Please design the cover round the computer of a tabletop robot. An inner frame carries head and screen, so the cover carries only itself. Datum: the table under the neck's axis; x sideways, y back, z up.

It stands on a deck at z 46 that reaches x ±87 and y 84. A curb there, 3 high and within x ±50, has its outer face at y 78.5 on the centre line. It has gaps at x ±28, 9.6 wide and flared to the back. M3 screws come from below at (±61, −46) and (±28, 53). The screen housing closes the front; its back leans back 12° through y −69.5, z 120.

Above, a shoulder dome of 54 radius starts at z 185, on four 8 mm legs at (±38, ±26), with an 86 wide apron in front that hangs down to z 182.5. The cover must go on and off from behind with the dome in place.

It holds an M8 supply socket at (−83, 10, 86) and a grommet for a 22 mm hole in a 3 mm wall at (84, 10, 62). About 15 W of heat must escape. Indoor use, 100 a year.

A cover 172 mm wide and 138 mm high, at 100 a year, is printed in ABS, then sanded and painted. It stands on its flat shoulder to print. The wall is 3 mm, which also suits the grommet.

Sliding on from behind decides the shape. The front is cut off along the screen's slope, 1 mm behind the housing. The top has a mouth of 51 mm radius that runs out to the front as a slot 88 mm wide. The dome's legs span 84 mm, so they pass with 2 mm a side, the apron lies in the slot with 1 mm a side, and the dome's 54 mm rim covers the mouth.

At the bottom edge four lugs, 9 mm wide, grow from the wall to the screw positions and take melted-in M3 inserts. The back wall stops against the curb, and the rear lugs pass through its gaps with 0.3 mm a side.

The sides are curved, so socket and grommet each get a flat seat 3 mm thick. Air has six slots of 16 × 3 mm in each side and seven of 50 × 3 mm at the back. Whether they pass enough is to be tested.

The part in CadQuery (millimetres):

```python
"""Torso shell."""

import math
import cadquery as cq

WALL = 3
PLAY = 0.3
SCREEN_GAP = 1
RIB = 2
THROUGH = 130                                  # longer than any cut
INSERT_D = 4
INSERT_HOLE = 6
BOSS_D = 9
BASE_HALF = 88
BASE_WIDEST = -35
BASE_BACK = 85
FULL_FRONT, FULL_BACK = 0.88, 0.66             # how square a quarter of an oval is
DECK_Z = 46
SHELL_SCREWS = [(s * x, y) for x, y in ((61, -46), (28, 53)) for s in (-1, 1)]
LUG_ANGLES = (180, 0, 90, 90)
LEAN, SCREEN_Y, SCREEN_Z = 12, -93, 125
HOUSING_DEPTH = 24
TORSO_TOP, SHOULDER_GAP = 184, 1
TORSO_ROWS = [(DECK_Z, 86, -116, 82), (80, 84, -114, 80), (130, 81, -110, 76), (160, 77, -106, 71), (TORSO_TOP, 70, -99, 61)]
SHOULDER_R, TORSO_MOUTH = 7, 51
SIDE_SLOTS, SLOT_W, SLOT_V, SLOT_PITCH, SLOT = 6, -38, -20, 13, (16, 3)
REAR_SLOTS, REAR_SLOT_Z, REAR_SLOT_PITCH, REAR_SLOT = 7, 108, 8, (50, 3)
GROMMET_AT = (84, 10, 62)
GROMMET_HOLE = 22
GROMMET_D = 26
SOCKET_AT, SOCKET_HOLE, SOCKET_SEAT = (-83, 10, 86), 8.2, 20                   # supply inlet
LUG_L, SEAT_L = 40, 8                                                          # the wall trims the lugs, not the seats
APRON_W = 86

SCREEN = cq.Plane.XY((0, SCREEN_Y, SCREEN_Z)).rotated((90 - LEAN, 0, 0))


def even(rows, count=12):
    """Rows at even steps on curves through the given ones, so that a loft doesn't bulge."""
    steps = [math.hypot(b[0] - a[0], max(abs(v - u) for u, v in zip(a[1:], b[1:]))) for a, b in zip(rows, rows[1:])]
    rates = [[(v - u) / h for u, v in zip(a, b)] for a, b, h in zip(rows, rows[1:], steps)]
    slopes = [rates[0], *([2 * p * q / (p + q) if p * q > 0 else 0 for p, q in zip(a, b)] for a, b in zip(rates, rates[1:])), rates[-1]]
    out = []
    for i in range(count):
        s, k = i * sum(steps) / (count - 1), 0
        while k < len(steps) - 1 and s > steps[k]:
            s, k = s - steps[k], k + 1
        t, h = s / steps[k], steps[k]
        out.append([(1 + 2 * t) * (1 - t) ** 2 * a + t * (1 - t) ** 2 * h * p + t * t * (3 - 2 * t) * b + t * t * (t - 1) * h * q
                    for a, b, p, q in zip(rows[k], rows[k + 1], slopes[k], slopes[k + 1])])
    return out


def oval(z, half, front, back):
    """A level oval of four quarters; front and back may differ in depth and fullness."""
    y = BASE_WIDEST
    quarters = []
    for side, end, full, way in ((1, back, FULL_BACK, 1), (-1, back, FULL_BACK, -1), (-1, front, FULL_FRONT, 1), (1, front, FULL_FRONT, -1)):
        poles = [cq.Vector(side * half * a, y + (end - y) * b, z) for a, b in ((1, 0), (1, full), (full, 1), (0, 1))]
        quarters.append(cq.Edge.makeBezier(poles[::way]))
    return cq.Wire.assembleEdges(quarters)


def torso_skin(wall=0):
    drop = lambda z: z - wall * (z - DECK_Z) / (TORSO_TOP - DECK_Z) - bool(wall) * (TORSO_TOP - z) / (TORSO_TOP - DECK_Z)
    rows = [oval(drop(z), half - wall, front + wall, back - wall) for z, half, front, back in even(TORSO_ROWS, 16)]
    return cq.Workplane(obj=cq.Solid.makeLoft(rows))


room = torso_skin(WALL).faces(">Z").edges().fillet(SHOULDER_R - WALL)
torso = torso_skin().faces(">Z").edges().fillet(SHOULDER_R).cut(room)

# screw lugs grow from the wall
inside = torso_skin(WALL / 2)
for (x, y), angle in zip(SHELL_SCREWS, LUG_ANGLES):
    lug = (
        cq.Workplane("XY", origin=(x, y, DECK_Z))
        .transformed(rotate=(0, 0, angle))
        .center(LUG_L / 2, 0)
        .slot2D(LUG_L + BOSS_D, BOSS_D)
        .extrude(INSERT_HOLE + RIB)
    )
    torso = torso.union(lug.intersect(inside))

torso = torso.cut(
    cq.Workplane(SCREEN)
    .workplane(offset=-HOUSING_DEPTH - SCREEN_GAP)
    .rect(2 * THROUGH, 2 * THROUGH)
    .extrude(THROUGH)
)
torso = torso.cut(
    cq.Workplane("XY", origin=(0, 0, DECK_Z))
    .pushPoints(SHELL_SCREWS)
    .circle(INSERT_D / 2)
    .extrude(INSERT_HOLE)
)

# open to the front, it slides on round the dome's legs
torso = torso.cut(
    cq.Workplane("XY", origin=(0, 0, TORSO_TOP))
    .circle(TORSO_MOUTH)
    .extrude(-SHOULDER_R)
    .moveTo(0, -THROUGH / 2)
    .rect(APRON_W + 2 * SHOULDER_GAP, THROUGH)
    .extrude(-SHOULDER_R)
)

# air slots, in a column behind the screen and at the back
torso = torso.cut(
    cq.Workplane(SCREEN.rotated((0, 90, 0)))
    .pushPoints([(-SLOT_W, SLOT_V + k * SLOT_PITCH) for k in range(SIDE_SLOTS)])
    .slot2D(*SLOT, angle=LEAN)
    .extrude(BASE_HALF, both=True)
)
torso = torso.cut(
    cq.Workplane("XZ")
    .pushPoints([(0, REAR_SLOT_Z + k * REAR_SLOT_PITCH) for k in range(REAR_SLOTS)])
    .slot2D(*REAR_SLOT)
    .extrude(-BASE_BACK)
)

# flat seats of the grommet and the supply socket
for side, place, seat, hole in (("YZ", GROMMET_AT, GROMMET_D, GROMMET_HOLE), ("ZY", SOCKET_AT, SOCKET_SEAT, SOCKET_HOLE)):
    torso = (
        torso
        .union(cq.Workplane(side, origin=place).circle(seat / 2 + RIB).extrude(-SEAT_L))
        .cut(cq.Workplane(side, origin=place).circle(hole / 2).extrude(SEAT_L, both=True))
        .cut(cq.Workplane(side, origin=place).workplane(offset=-WALL).circle(seat / 2 + PLAY).extrude(-SEAT_L))
    )

result = torso
```
